The ball basket of a serving machine is welded from 6 mm rod and must come off its frame for repair. This piece joins it to an upright, one on each side, so we need 600 a year.

The upright is a 20 mm square tube. Heights are from the tilt axis, where a 14 mm threaded boss fills the tube. Four rods end in front of the upright, at +46.5, +40.5, −25 and −77 mm. They come from the inner side and stop 6 mm short of the upright's centre line. A sliding sleeve comes down to +87 mm. On the upright's outer face sits a plate that turns with it and reaches forward past its front, so nothing may overhang on that side.

Someone leaning on the basket's rim puts 50 N at 340 mm in front of the upright. Assume one side takes it all. M6 bolts are standard here.

Leaning on the rim tries to peel the top of the basket off the upright: 50 N × 340 mm = 17 N m. A flat strap with two bolts far apart takes that easily. At 160 mm spacing it is about 106 N on a bolt.

The strap is 184 mm long, 24 mm wide and laser-cut from 3.04 mm S235, thick enough to weld 6 mm rod to. The bolts sit at +59 and −101 mm, beyond all four rods and clear of the boss, and the top end stays 16 mm below the sleeve.

The 6.6 mm holes are 3 mm off the strap's centre line. This moves the strap inward, so each rod end lies on it for 9 mm and has enough length to weld. The outer edge stays 1 mm inside the upright's outer face, clear of the plate there.

Turned over, the same piece fits the other side. It is coated together with the basket.

The model, in build123d:

```python
"""Strap."""

from build123d import *

STRAP_T = 3.04
FRAME_TUBE = (20, 20, 2, 3)
CLEAR = {3: 3.4, 4: 4.5, 5: 5.5, 6: 6.6, 8: 9}  # clearance holes
FRAME_X = 235  # middle of the head's uprights
FRAME_OUT = FRAME_X + FRAME_TUBE[0] / 2
FRAME_BOLT = 6
STRAP_W, STRAP_L, STRAP_Z, STRAP_BOLTS = 24, 184, 1471, 160
STRAP_X = FRAME_OUT - 1 - STRAP_W / 2
SIDES = (-1, 1)
STRAP_BOLT_ZS = [STRAP_Z + s * STRAP_BOLTS / 2 for s in SIDES]


def strap_outline():
    """The origin is the strap's middle, 21 mm below the tilt axis. The bolts lie toward +x, over the middle of the upright."""
    with BuildSketch() as outline:
        RectangleRounded(STRAP_W, STRAP_L, 2)
        with Locations(*[(FRAME_X - STRAP_X, z - STRAP_Z) for z in STRAP_BOLT_ZS]):
            Circle(CLEAR[FRAME_BOLT] / 2, mode=Mode.SUBTRACT)
    return outline.sketch


outline = strap_outline()
thickness = STRAP_T

with BuildPart() as part:
    extrude(outline, amount=thickness, dir=(0, 0, 1))

result = part.part
```
